A hydraulic cylinder slides an operator's deck 800 to and fro. At each end, a pin joins the cylinder's eye to a forked bracket.

- Fork: 66 wide over its cheeks, 31 between them, bored 20 through both.
- Eye: 30 wide, bushed, with a bore of 20.
- Force: 50 bore at up to 60 bar, reversing with each stroke. The eye turns only slightly on the pin.
- The pin goes in from one side. On the other side a keeper disc, 38 across and 6 thick, closes the bore; its countersunk M8 screw is 20 long.
- The pin must come out again for service, and must not wear in the bush. No grease point is planned.
- Quantity: 20 a year.

The cylinder's force is 1,963 mm² × 6 N/mm² = 11.8 kN. Spread over the eye's width and carried at the middles of the cheeks, it bends the pin with about 99 N m. On a diameter of 20 that is some 127 N/mm², which C45 bears well.

The pin is turned, then induction-hardened and ground, because it runs in the bush without grease. At 19.95 it has 0.05 of play in the fork.

A head of 28 × 5 stops it on one side. The shank is 66 long and ends flush with the far cheek, where the keeper covers it. The end is tapped M8, 20 deep, for the 14 of screw that pass the keeper. The hole reaches just past the second shear plane, and the ring left there still sees only about 23 N/mm².

Under the head a groove 0.7 deep lets the grinding wheel run out. It ends after 3, inside the 17.5 cheek and away from the shear plane.

The model, in FreeCAD:

```python
"""Ram pin."""

import math

import FreeCAD as App
import Part
from FreeCAD import Vector

PLAY = 0.05  # running clearance, taken off the shaft
RAM_FORK_W = 66
UNDERCUT_L = 3  # under the pins' heads


def outline(*corners):
    """Straight edges through corners (radius, z)."""
    return Part.makePolygon([Vector(u, 0, v) for u, v in corners]).Edges


def undercut(r):
    """Under a pin's head at z = 0; the grinding wheel runs out in it."""
    neck, radius = r - 0.7, 0.6
    bend = radius * (1 - math.sqrt(0.5))
    corner = Part.Arc(Vector(neck + radius, 0, 0), Vector(neck + bend, 0, bend), Vector(neck, 0, radius))
    return [corner.toShape(), *outline((neck, radius), (neck, 1), (r, UNDERCUT_L))]


diameter = 20
grip = RAM_FORK_W

r, head = (diameter - PLAY) / 2, diameter / 2 + 4
neck = undercut(r)
start = neck[0].Vertexes[0].Point
profile = [
    *outline((0, -5), (head - 1, -5), (head, -4), (head, 0), (start.x, 0)),
    *neck,
    *outline((r, UNDERCUT_L), (r, grip - 1), (r - 1, grip), (0, grip), (0, -5)),
]
pin = Part.Face(Part.Wire(profile)).revolve(Vector(0, 0, 0), Vector(0, 0, 1), 360)
pin = pin.cut(Part.makeCylinder(8 / 2, 20, Vector(0, 0, grip - 20)))

result = pin
Part.show(result)
```
